The upper run of a rubber track rests on two rollers, one on each side of a post. I need the piece that carries both rollers on the post.

The post is a 40 mm square steel tube; its middle is the datum. Each roller turns on two ball bearings with a 20 mm bore and inner rings 27 across. With the spacer between them they fill the space from 40 to 76 out from the middle, on both sides, and their inner rings must be clamped. The hull's wall is 108 from the middle on one side. The post's foot is screwed to the track frame, so that the post comes off with both rollers.

The belt itself is light. Allow 1 kN on one roller for someone who steps on the track. It works in rain and mud, and the rollers must come off for new bearings. 120 a year.

One bar through the post carries both rollers in line, which two separate stubs would not do without a jig. It is turned from 26 mm bright S355, which also welds into the post. The middle keeps the bar's own size, so only the ends are machined.

The 26 mm part reaches 40 out on each side. Its shoulder presses on the inner ring, 27 across, and not on the seal. From there a 19.96 journal takes the bearings. It stops at 72, short of the outer bearing's face at 76, so that a nut clamps the rings and not the shoulder.

A relief 3 long and 13 across leads to an M16 thread up to 98. That holds a full lock nut and stays 10 clear of the hull. The nut is nearly 20 high and the roller 36 wide, so on that side neither comes off in place: for new bearings the post is unscrewed from the track frame first.

With 1 kN on a roller the journal's root sees 18 N m, or 23 MPa. The post's face sees 38 N m, or 22 MPa.

The model, in build123d:

```python
"""Roller stub. It goes through the post, whose middle is z = 0, and carries a roller on each side."""

from build123d import *

LEAD_IN = 0.5  # chamfer on the journals' ends
AXLE_D = 20
STUB_THREAD = (16, 25, 13, 3)
SPACER_D = 26
RUNNING_PLAY = 0.04
TOP_ROLLER_W = 36
TOP_ROLLER_AT = 40


def stepped(*rows):
    """Half section of a round piece about z, from rows of (diameter, from, to)."""
    with BuildSketch(Plane.XZ) as half:
        for diameter, start, end in rows:
            with Locations((0, start)):
                Rectangle(diameter / 2, end - start, align=(Align.MIN, Align.MIN))
    return half.sketch


def rims(part, *rings):
    """The circular edges of a round piece at these (diameter, z)."""
    return [e for e in part.edges().filter_by(GeomType.CIRCLE) if any(abs(2 * e.radius - d) + (e.arc_center - Vector(0, 0, z)).length < 1e-4 for d, z in rings)]


size, length, relief, run_out = STUB_THREAD
journal, seat = AXLE_D - RUNNING_PLAY, TOP_ROLLER_AT + TOP_ROLLER_W - run_out - 1
end = seat + length + 1
with BuildPart() as stub:
    revolve(stepped((SPACER_D, 0, TOP_ROLLER_AT), (journal, TOP_ROLLER_AT, seat), (relief, seat, seat + run_out), (size, seat + run_out, end)), Axis.Z)
    chamfer(rims(stub, (journal, seat)), LEAD_IN)
    chamfer(rims(stub, (size, end)), 1.5)
    mirror(about=Plane.XY)

result = stub.part
```
